The pull rod of a spring drive needs an end piece that compresses the inner of two springs and draws the outer spring's seat along with it. It slides 60 mm in a tube of 24 mm bore and also closes that bore as part of a dashpot's piston, so little oil may pass it. From the face under the inner spring (23 outside, 17.4 inside, up to 300 N), a 6 mm cross pin to the outer seat lies 6 mm behind and brings another 1,690 N, a fixed pivot pin crosses the tube from 26 mm behind, and the rod's M10 x 1 thread, 18 mm long, starts 24 mm in front. Turning the rod must set the preload over 2 mm each way, while the cross pin keeps the seat from turning; 300 a year, in oil at up to 100 °C.

Rod, cross pin and spring all meet in this piece, and it has to slide closely as well. It is a small round part under 1,990 N, so I turn it from C45.

The body is 23.92 across, 0.08 less than the tube's bore, which keeps it in line and lets little oil past. It is 12 long with the cross pin pressed through its middle. In double shear that pin sees 1,690 / (2 × 28) = 30 MPa.

The thread can't go into the body, because the pin crosses there. I put it in a nose that reaches 22 mm forward inside the spring. The nose is 16 across, so it clears the coils by 0.7 and centres them. The thread is 19 deep, and its drill point stops just short of the pin's hole.

At the middle setting the rod engages 16 mm, and at least 14 over the whole range. With the pitch of 1, half a turn moves the seat 0.5 mm, which is fine enough to set the springs.

The part in CadQuery (millimetres):

```python
"""Inner seat."""

import cadquery as cq

PRESS = 0.02
CROSS_PIN = (6, 40)
SPRING_TUBE_BORE_R = 12
SPRING_SEAT_L = 12
SEAT_NOSE_R = 8
SEAT_NOSE_L = 22
PISTON_PLAY = 0.08
ROD_STUD = (10, 13)
PRELOAD_L = 18
PRELOAD_PITCH = 1


def section(*points):
    """Half a section as (radius, height), revolved about z."""
    return cq.Workplane("XZ").polyline(points).close().revolve(360, (0, 0, 0), (0, 1, 0))


def tapped_hole(d, depth, pitch, spare=3):
    """Blind thread, upwards from z = 0; the core hole goes some pitches on, to the drill's point."""
    core, end = (d - pitch) / 2, depth + spare * pitch
    return section((0, 0), (d / 2, 0), (d / 2, depth), (core, depth), (core, end), (0, end + 0.6 * core))


r = SPRING_TUBE_BORE_R - PISTON_PLAY / 2
seat = section(
    (0, -SEAT_NOSE_L),
    (SEAT_NOSE_R - 1, -SEAT_NOSE_L),
    (SEAT_NOSE_R, 2 - SEAT_NOSE_L),
    (SEAT_NOSE_R, 0),
    (r, 0),
    (r, SPRING_SEAT_L),
    (0, SPRING_SEAT_L),
)
seat = seat.cut(tapped_hole(ROD_STUD[0], PRELOAD_L + 1, PRELOAD_PITCH).translate((0, 0, -SEAT_NOSE_L)))

cross_hole = (
    cq.Workplane("XZ", origin=(0, 0, SPRING_SEAT_L / 2))
    .circle((CROSS_PIN[0] - PRESS) / 2)
    .extrude(SPRING_TUBE_BORE_R, both=True)
)

result = seat.cut(cross_hole)
```
